The shaft joins propeller and rotor in a brushless aircraft motor. Heights are from the motor's mounting face, in mm.

- Two ball bearings, 5 bore, at 2.2 to 7.2 and 13.5 to 18.5. Their inner rings must slide on, so that the rotor can be drawn out upward.
- A shim and a squeezed O-ring fill 18.5 to 20 and press the upper inner ring down.
- An M3 screw from below, with a washer under the lower inner ring, reaches 5.5 into the shaft.
- The rotor's aluminium hub, 5.5 bore, occupies 21 to 27 and is pressed on from above.
- The propeller hub, 5.05 bore, occupies 27 to 36.1. An M5 nut 6 high follows.
- Loads: 26 N upward pull, 0.43 N m, 12,700 rpm.
- Outdoors, dry.
- Four motors an aircraft, 2,000 shafts a year.

I work upward from the bearings. The journal is 4.988 mm, so the inner rings slide and the O-ring can preload them. A collar 7.6 mm across and 1 mm high gives the O-ring a face below and the rotor's hub a stop above. When the propeller nut is tightened, it clamps propeller and hub against that collar.

The hub's seat is 5.525 mm, 0.025 mm larger than its bore. It is also larger than the M5 thread above, so the hub passes over the thread without touching it. The thread covers the top 9 mm, and the shaft ends at 43 mm, just past the nut.

An M3 hole tapped 6.5 mm deep takes the screw that holds the thrust. It leaves a 1 mm wall in the journal, which is one reason for 42CrMo4. The shaft is turned, then journal and hub seat are ground, because both fits are a few hundredths of a millimetre or closer.

The model, in CadQuery:

```python
"""Shaft. M5 at the top, tapped M3 from below; the journal and the bell's seat are ground."""

import math
import cadquery as cq

MOTOR_H = 27
STATOR_H = 12
STATOR_Z = 8
STATOR_TOP = STATOR_Z + STATOR_H
BEARING_BORE = 5
JOURNAL_PLAY = 0.012                            # f5: the inner rings slide, so that the O-ring preloads them and the rotor comes off
BELL_BORE = 5.5
COLLAR_D, COLLAR_H = 7.6, 1
BELL_Z = STATOR_TOP + COLLAR_H
SHAFT_TIGHT = 0.025
SHAFT_Z = 2.2
SHAFT_TOP = MOTOR_H + 16
SHAFT_THREAD, SHAFT_DRILLED = 6.5, 8.5


def section(points):
    """Half the section of a round piece, from (radius, z) points."""
    return cq.Workplane("XZ").polyline(points).close()


def tapped(d, pitch, thread, drilled):
    """Half the section of a blind tapped hole that runs up from z = 0, with the drill's point."""
    core = (d - pitch) / 2
    return section([(0, 0), (d / 2, 0), (d / 2, thread), (core, thread), (core, drilled), (0, drilled + core / math.tan(math.radians(59)))])


def shaft_section():
    r, journal, seat, lead = BEARING_BORE / 2, (BEARING_BORE - JOURNAL_PLAY) / 2, (BELL_BORE + SHAFT_TIGHT) / 2, 0.3
    lower = [(journal - lead, SHAFT_Z), (journal, SHAFT_Z + lead), (journal, STATOR_TOP), (COLLAR_D / 2, STATOR_TOP)]
    upper = [(COLLAR_D / 2, BELL_Z), (seat, BELL_Z), (seat, MOTOR_H - 1), (r, MOTOR_H - 0.5), (r, SHAFT_TOP - 0.6), (r - 0.6, SHAFT_TOP)]
    return lower, upper


lower, upper = shaft_section()
shaft = section([(0, SHAFT_Z), *lower, *upper, (0, SHAFT_TOP)]).revolve(360, (0, 0, 0), (0, 1, 0))
hole = tapped(3, 0.5, SHAFT_THREAD, SHAFT_DRILLED).revolve(360, (0, 0, 0), (0, 1, 0))

result = shaft.cut(hole.translate((0, 0, SHAFT_Z)))
```
